- Top of a wafer robot's frame. Datum: column axis; heights from the frame's upper ends, with the body's top at 22 mm.
- Frame: M6 screws at (±38, −117), (±77, −90) in the spine and (±17, 126) in the rear strut; 4 mm dowels at (±66, −90). Connector panel: M4 at (−117, ±32).
- Covers, 270 mm inside, 273 outside, with a flat at y = −125.5 inside and −127 outside, end at 9.5 mm.
- Column: 85 mm; its seal lies in foam 101 x 5 mm, under a flush retainer 128 x 3 mm, held by four M3 screws on a 117 mm circle, the first at 45°.
- Lift screw at (103, 0): floating ball bearing 26 x 8 mm from 7 mm up; the screw ends at 18.
- Overrun of the lift's carriage raises a 104 mm disc on the axis to 11 mm, the column's M4 heads included, and the nut's four M5 heads (38 mm circle; 90, 135, 225, 270°) to 12. A key must reach these from above. The nut's 48 mm flange rises to 7 mm, and its grease nipple, which points outward as far as x = 133.5, to 6.
- Two M6 buffers at (±48, −73) then take 1,350 N.
- Three lifting eyes, 37 kg.
- Cleanroom; 300 yearly.

Screw, column and frame must line up here, so I mill the plate from 6061-T6, underside first. Dowel seats, bearing bore and column hole then share one set-up.

- A 277 mm rim, 12 mm thick, stands over the covers. The 10 mm below it fits inside them.
- The bearing's bore is 12 mm deep and ends 1 mm above the screw, so the bearing can slide as the screw warms.
- A 106 mm recess, 11.5 mm deep, clears the rising disc by 0.5 mm. Holes of 9.5 mm, 12.5 mm deep, clear the nut's screw heads. They go on to the top as M6 threaded holes for the key, plugged afterwards.
- A shim ring of 6 x 12 x 0.5 mm goes on each buffer's stud, between buffer and plate. Without it the nut's flange has no gap: at full overrun it meets the pocket's floor and the bearing, both at 7 mm, so a deeper pocket alone wouldn't help. The rings stop the lift 0.5 mm sooner, which gives the flange that gap and widens the disc's and the screw heads' from 0.5 to 1 mm. The carriage still trips its limit sensor first, 1 mm past its travel, and meets the buffers at 1.5 mm.
- The seal's foam rests on a ledge 2.3 mm thick, round an 89 mm hole.
- Cells 16 mm deep save weight. They leave a 6 mm skin, a boss round the seal and a rib to the bearing.
- Buffers and lifting eyes screw in outside the pockets, in full thickness. Evenly shared, each M8 eye carries 363 / 3 = 121 N.

The model, in CadQuery:

```python
"""Top plate. Its underside has room for the carriage's screw heads and grease nipple when the buffers are fully squeezed."""

import math
import cadquery as cq

UP, DOWN = 1, -1
PITCH = {3: 0.5, 4: 0.7, 5: 0.8, 6: 1.0, 8: 1.25, 30: 1.5}  # metric threads, coarse up to M8
CLEAR = {3: 3.4, 4: 4.5, 5: 5.5, 6: 6.6}
COUNTERBORE = {3: (6, 3.2), 4: (8, 4.4), 5: (10, 5.2), 6: (11, 6.5)}  # diameter, depth
LEAD_IN = 0.4


def polar(r, degrees, centre=(0, 0)):
    return centre[0] + r * math.cos(math.radians(degrees)), centre[1] + r * math.sin(math.radians(degrees))


def circle_of(d, count, start=0, centre=(0, 0)):
    return [polar(d / 2, start + 360 * k / count, centre) for k in range(count)]


def pair_of(x, y):
    return [(-x, y), (x, y)]


def across(width, middle=0):
    return middle - width / 2, middle + width / 2


LIFT = 438
OVERTRAVEL = 2
BUFFER_SQUEEZE = 4
BODY_D, BODY_H, FLAT_Y, COVER_T = 273, 724, -127, 1.5
FRAME_R, SPINE_Y = BODY_D / 2 - COVER_T, FLAT_Y + COVER_T
TOP_D, TOP_T, TOP_LIP, TOP_SKIN, TOP_EDGE = 277, 12, 10, 6, 0.8
TOP_H = TOP_T + TOP_LIP
CEILING_Z = BODY_H - TOP_H
TOP_EYES = circle_of(250, 3, 60)
TOP_POCKET = [(-82, -60), (110, -60), (127, -26), (127, 26), (108, 66), (76, 98), (-82, 98)]
TOP_CELLS = [[(48, -60), (110, -60), (127, -26), (48, -26)], [(-82, 56), (0, 56), (30, 26), (127, 26), (108, 66), (76, 98), (-82, 98)]]
POCKET_R, HEAD_ROOM, NIPPLE_ROOM = 9, 9.5, 18
RAIL_X = 38
SPINE_BOLTS = pair_of(RAIL_X, -117) + pair_of(77, -90)
SPINE_DOWELS = pair_of(66, -90)
STRUT_BOLTS = pair_of(17, 126)
DOWEL_D = 4
DOWEL_SEAT = 6
FOAM_D = 101
SEAL_T = 5
RETAINER_D, RETAINER_T, COLUMN_HOLE = 128, 3, 89
RETAINER_SCREWS = circle_of(117, 4, 45)
SEAL_Z = BODY_H - RETAINER_T - SEAL_T - 0.2
PANEL_X = -104
PANEL_BOLTS = [(PANEL_X - 13, y) for y in (-32, 32)]
JOINT_Z = 146
ROTOR_END = 105
DRIVE_FLANGE_Z = JOINT_Z + ROTOR_END
DRIVE_FLANGE_D = 104
DRIVE_FLANGE_T = 8
COLUMN_FOOT_Z, FOOT_T = DRIVE_FLANGE_Z + DRIVE_FLANGE_T, 6
BUFFER_STUD = 6
BUFFERS = pair_of(48, -73)
SCREW_X = 103
SCREW_Z = 209
SCREW_L = 500
FREE_END = 11
NUT_FLANGE_T = 10
NUT_PCD = 38
NUT_SEAT_Z = 255
NUT_SCREWS = [polar(NUT_PCD / 2, a, (SCREW_X, 0)) for a in (90, 135, 225, 270)]
FREE_BEARING = (10, 26, 8)


def disc(d, z0, z1, at=((0, 0),)):
    return cq.Workplane("XY", origin=(0, 0, z0)).pushPoints(list(at)).circle(d / 2).extrude(z1 - z0)


def block(xs, ys, zs):
    size = [abs(b - a) for a, b in (xs, ys, zs)]
    return cq.Workplane("XY").box(*size).translate((sum(xs) / 2, sum(ys) / 2, sum(zs) / 2))


def drill(points, z, d, depth, way=UP):
    """Holes that start at height z and open up or down."""
    return cq.Workplane("XY", origin=(0, 0, z)).pushPoints(points).circle(d / 2).extrude(-way * depth)


def tap(points, z, m, depth, way=UP):
    """A blind thread, with its core hole three pitches deeper."""
    return drill(points, z, m, depth, way).union(drill(points, z, m - PITCH[m], depth + 3 * PITCH[m], way))


def counterbore(points, z, m, depth):
    return drill(points, z, CLEAR[m], depth).union(drill(points, z, *COUNTERBORE[m]))


seal, bearing = SEAL_Z - CEILING_Z, SCREW_Z + SCREW_L - CEILING_Z
rise = LIFT + OVERTRAVEL + BUFFER_SQUEEZE + 0.5 - CEILING_Z

# The round of the frame with its flat at the spine.
drum = disc(2 * FRAME_R, 0, TOP_LIP).cut(block(across(BODY_D), (SPINE_Y - BODY_D, SPINE_Y), (0, TOP_LIP)))
plate = disc(TOP_D, TOP_LIP, TOP_H).faces(">Z").edges().chamfer(TOP_EDGE).union(drum)

# leaves pads for the spine, the strut and the panel
pocket = cq.Sketch().polygon([*TOP_POCKET, TOP_POCKET[0]]).vertices().fillet(POCKET_R)
plate = plate.cut(cq.Workplane("XY").placeSketch(pocket).extrude(bearing))

# leave a boss round the seal and a rib to the screw's bearing
cells = cq.Sketch()
for cell in TOP_CELLS:
    cells = cells.polygon([*cell, cell[0]])
cells = cells.circle(RETAINER_D / 2 + 3, mode="s").vertices().fillet(POCKET_R)
plate = plate.cut(cq.Workplane("XY").placeSketch(cells).extrude(TOP_H - TOP_SKIN))

plate = plate.cut(disc(FREE_BEARING[1], bearing, bearing + FREE_END + 1, [(SCREW_X, 0)]))
plate = plate.edges(cq.selectors.NearestToPointSelector((SCREW_X, 0, bearing))).chamfer(LEAD_IN)

plate = (
    plate
    .cut(disc(DRIVE_FLANGE_D + 2, 0, COLUMN_FOOT_Z + FOOT_T + 4 + rise))  # the column's M4 heads
    .cut(drill(NUT_SCREWS, 0, HEAD_ROOM, NUT_SEAT_Z + NUT_FLANGE_T + 5 + rise, DOWN))  # the ball nut's M5 heads
    .cut(drill(NUT_SCREWS, TOP_H, 6, TOP_H))  # plugged holes, through which a key reaches them at full lift
    .cut(block((SCREW_X, TOP_D / 2), across(NIPPLE_ROOM), (0, bearing)))  # its nipple
    .cut(disc(COLUMN_HOLE, 0, TOP_H))
    .cut(disc(FOAM_D, seal, TOP_H))
    .cut(disc(RETAINER_D + 0.5, TOP_H - RETAINER_T, TOP_H))
    .cut(tap(RETAINER_SCREWS, TOP_H - RETAINER_T, 3, 6))
    .cut(counterbore(SPINE_BOLTS + STRUT_BOLTS, TOP_H, 6, TOP_H))
)

# A reamed hole, and a slot that points at it.
hole, slot = SPINE_DOWELS
plate = (
    plate
    .cut(drill([hole], 0, DOWEL_D, DOWEL_SEAT, DOWN))
    .cut(cq.Workplane("XY").center(*slot).slot2D(1.5 + DOWEL_D, DOWEL_D).extrude(DOWEL_SEAT))
)

plate = (
    plate
    .cut(tap(BUFFERS, 0, BUFFER_STUD, 11.5, DOWN))  # a 0.5 mm shim ring on each stud keeps the nut's flange off the bearing
    .cut(tap(PANEL_BOLTS, 0, 4, 11.5, DOWN))
    .cut(tap(TOP_EYES, TOP_H, 8, 14))  # for lifting eyes or a top mounting flange
)

result = plate
```
